Wet workpieces travel over a long drip tray. This is its last length, 2,495 mm, where the coolant leaves. One per machine, six a year.

Distances run from the end that faces the next tray:

- The next tray is an open channel, 800 mm wide and 190 mm high outside, 10 mm away. A sealed strap joins the two, with M8 screws through both side walls at 75 and 275 mm, 130 mm above the underside.
- Two hangers carry the floor at 135 and 2,050 mm.
- A sump, 1,520 × 780 mm, hangs below, centred at 1,275 mm. Full, it weighs 3.7 kN.
- A separate lip, 60 mm high, closes the far end.

The tray must carry coolant up to that lip, and must not leak.

The neighbour sets the cross-section, so this length repeats it: a U of 3 mm S235 sheet, laser-cut and folded along two lines. One sheet makes floor and walls, and no seam runs along the tray where coolant stands.

Filled to the lip it holds 2.495 × 0.794 × 0.057 m = 113 litres, about 1.1 kN. With the full sump below, the 190 mm walls, as beams between the hangers, see about 40 MPa, so the tray needs no ribs.

The drain is a 60 mm hole at mid-length, well inside the sump's outline, and wide enough for a few chips to pass. The strap's screws get 9 mm clearance holes, high enough to stay above the coolant. The floor is level, so a film will remain round the drain.

The model, in OpenSCAD:

```openscad
// Drain section. The origin is at mid-length, on the underside; the end that faces the next tray lies at x = -1247.5.

$fn = 96;

CLEAR_8 = 9;
TRAY = [2295, 800, 190];
TRAY_T = 3;
DRAIN_LENGTH = 2495;
STRAP_SCREWS = [[75, 130], [275, 130]];
DRAIN = 60;
eps = 0.1;


// An upright outline from floor to top, with its two lower corners rounded.
module trough(width, floor, top, radius) {
    hull() {
        for (side = [-1, 1])
            translate([side * (width / 2 - radius), floor + radius])
                circle(radius);
        translate([-width / 2, top - 1])
            square([width, 1]);
    }
}

// A U of bent sheet whose outer face lies at 0, with that inner radius.
module channel(width, height, thickness, radius) {
    difference() {
        trough(width, 0, height, radius + thickness);
        trough(width - 2 * thickness, thickness, height + eps, radius);
    }
}

module tray_section(length, drains) {
    difference() {
        rotate([90, 0, 90])
            linear_extrude(length, center = true)
                channel(TRAY[1], TRAY[2], TRAY_T, TRAY_T);

        for (p = STRAP_SCREWS)
            translate([p[0] - length / 2, 0, p[1]])
                rotate([90, 0, 0])
                    cylinder(d = CLEAR_8, h = TRAY[1] + 2 * eps, center = true);

        for (p = drains)
            translate([p[0], p[1], p[2] - eps])
                cylinder(d = DRAIN, h = TRAY_T + 2 * eps);
    }
}

tray_section(DRAIN_LENGTH, [[0, 0, 0]]);
```
